A suspension pivot pin, 25 mm in diameter, sits in a welded fork and must neither creep out nor turn. Please design the piece that holds it.

Take the pin's axis and the fork's outer face as datum. The pin has a flat-bottomed slot across its top, 5 mm wide. The slot's floor lies 8.5 mm above the axis, and the slot runs from 0.5 mm inside the fork's face to 4.5 mm outside it. The fork has two M6 threads, 17 mm to either side of the axis and 18.6 mm above it. A lifting eye begins 37 mm above the axis and must stay free for a shackle.

Side loads of the suspension go through shims into the fork, so the pin passes on only friction. Indoor, some damp. 600 a year.

The piece only has to fill the slot and lie flat on the fork, so it is a plain rectangle, 52 x 20 x 4 mm, laser-cut from S235 and zinc plated against damp.

At 4 mm thick it has 0.5 mm on each side in the 5 mm slot, and the pin is never clamped sideways. With its middle 18.6 above the axis, its lower edge stands 0.1 mm above the slot's floor. The slot's floor is about 18 mm long, so the pin can turn only 0.1/9.1 rad, or 0.6 degrees, before it locks. The play in the screw holes can raise that to about 2.5 degrees.

The upper edge ends 28.6 above the axis, well short of the lifting eye. The two 6.6 mm holes leave 5.7 mm of metal to the ends. Corners have a 3 mm radius, since hands work here.

The model, in build123d:

```python
"""Keeper plate. The origin is the middle of the face that lies on the fork, 18.6 mm above the pin's axis; Y points up and Z away from the fork."""

from build123d import *

CUT = Mode.SUBTRACT
SIDES = (1, -1)
CLEAR = {3: 3.4, 4: 4.5, 5: 5.5, 6: 6.6, 8: 9}


def grid(half_x, half_y, x=0, y=0):
    return [(x + i * half_x, y + j * half_y) for i in (SIDES if half_x else (0,)) for j in (SIDES if half_y else (0,))]


LENGTH = 950
KEEPER, KEEPER_SCREWS = (52, 20, 4), grid(17, 0)


def circles(points, diameter, plane=Plane.XY):
    with BuildSketch(plane) as sketch:
        with Locations(*points):
            Circle(diameter / 2)
    return sketch.sketch


def rounded(size, radius, plane=Plane.XY, points=((0, 0),)):
    with BuildSketch(plane) as sketch:
        with Locations(*points):
            RectangleRounded(size[0], size[1], radius)
    return sketch.sketch


def through(points, diameter, plane=Plane.XY):
    extrude(circles(points, diameter, plane), LENGTH, both=True, mode=CUT)


with BuildPart() as keeper:
    extrude(rounded(KEEPER, 3), KEEPER[2])
    through(KEEPER_SCREWS, CLEAR[6])

result = keeper.part
```
